To change a sander's belt, the user pushes a sprung bar back into its socket. This piece must catch the bar there by itself and let go at a finger's press. Origin at its pivot; x toward the bar's free end, y toward the bar.
- Pivot pin 2 mm, in a slot 2.5 mm wide between cheeks that run from x −10 to 4.
- The socket's flat underside is at y 3.5.
- The bar carries a 4 mm pin whose end is at y −0.5. It moves from x 15.5 to about 8.5 and must be held at 9, against 55 N.
- A 3.5 mm coil spring at x −6.5, from y 5 down to −1, pushes with 3.5 N.
- Grit, thousands of cycles. 8,000 a year.

All the work happens in one plane, so the latch is a flat stamping, 2 mm thick to swing freely in the 2.5 mm slot. The pin rubs the hook at every change, so the steel is 16MnCr5, case hardened, then blackened.

The returning pin meets a ramp of about 45 degrees and pushes the hook aside. It then drops into a 5.2 mm throat behind a square face at x 11, which holds it about 2 mm deep. Under the throat 2.5 mm of metal remains. With 55 N acting about 2.9 mm off its middle, it sees roughly 90 MPa.

The top edge rests on the socket's underside, which sets the hook's height. The tail reaches x −17, beyond the cheeks, as a finger pad, and the spring bears on it between pad and pivot.

The part in OpenSCAD (millimetres):

```openscad
// Latch.

$fn = 96;

LATCH_T = 2;
LATCH_HOLE = 2.2;
LATCH = [  // x and y from the pivot, corner radius: pad, underside, ramp, hook, throat, rest, spring seat and back to the pad
    [-17, -4, 1], [-10, -4, 2], [-6, -3.4, 2], [13.4, -3.4, 1], [14.2, -1.2, 0.5], [11, 1.9, 0.3], [11, -0.9, 0.3], [5.8, -0.9, 0.5], [5.4, 3.5, 0.6],
    [-1, 3.5, 2.5], [-4.2, -1, 0.5], [-9, -1, 1], [-12, -0.3, 1], [-17, -0.3, 0.5]];

function xy(corner) = [corner[0], corner[1]];
function unit(v) = v / norm(v);

// Arc that rounds a corner, from the side of the previous corner to that of the next
function corner_arc(previous, corner, next) =
    let (
        p = xy(corner),
        r = corner[2],
        a = unit(xy(previous) - p),
        b = unit(xy(next) - p),
        half = acos(a * b) / 2,
        centre = p + unit(a + b) * r / sin(half),
        start = p + a * r / tan(half) - centre,
        start_angle = atan2(start[1], start[0]),
        sweep = (cross(b, a) > 0 ? 1 : -1) * (180 - 2 * half),
        steps = max(2, ceil($fn * abs(sweep) / 360))
    )
    [for (i = [0 : steps])
        let (angle = start_angle + sweep * i / steps)
        centre + r * [cos(angle), sin(angle)]];

module rounded_polygon(corners) {
    n = len(corners);
    polygon([
        for (i = [0 : n - 1])
            each corner_arc(corners[(i + n - 1) % n], corners[i], corners[(i + 1) % n])
    ]);
}

module latch() {
    linear_extrude(height = LATCH_T, center = true)
        difference() {
            rounded_polygon(LATCH);
            circle(d = LATCH_HOLE);
        }
}

latch();
```
